- Braces the upright plate that carries a tracked mower's drive unit, from below. A shelf braces the same plate from above.
- Datum: the corner where the cross beam's rear face meets the plate's inner face, at the height of the beam's centreline. X runs back, Y inward, Z up.
- The beam is 50 mm square (Z -25 to 25). The plate reaches back beyond X 96 and down to about Z -25.
- A round reducer, 126 mm in diameter, lies across the machine with its axis at X 96, Z 55.
- The track pulls forward with up to 2.4 kN, 74 mm outboard of the plate's inner face: 180 N m, about half of it for this part.
- Wet grass and mud. 600 a year.

The pull tries to turn the plate about a vertical line, so the brace should lie flat in the corner, where it works in its own plane. The reducer's underside is at Z -8, and the beam ends at Z -25. A flat plate fits in that band.

I cut a triangle from 6.35 mm mild steel, 96 mm along the plate and 90 mm along the beam. It then ends right under the reducer's axis. Half the moment, 90 N m over a 90 mm leg, is about 1 kN, which is light work for the plate and its fillet welds.

Both tips end in an 8 mm square edge, because a sharp point would burn away under the weld. It is a plain laser blank with no bend, and symmetrical through its thickness, so the same piece serves left and right.

The model, in CadQuery:

```python
"""Motor gusset. About the corner between cross beam and motor plate; Z 0 is its own middle plane, which lies 14 mm below the beam's centreline."""

import cadquery as cq

PL6 = 6.35
TUBE = 50
REAR_X = 445
BEAM_X = REAR_X + TUBE
MOTOR_GUSSET_WIDTH = 90
SPROCKET_X = 616

length = SPROCKET_X - BEAM_X - TUBE / 2

result = (
    cq.Workplane("XY")
    .polyline([(0, 0), (length, 0), (length, 8), (8, MOTOR_GUSSET_WIDTH), (0, MOTOR_GUSSET_WIDTH)])
    .close()
    .extrude(PL6 / 2, both=True)
)
```
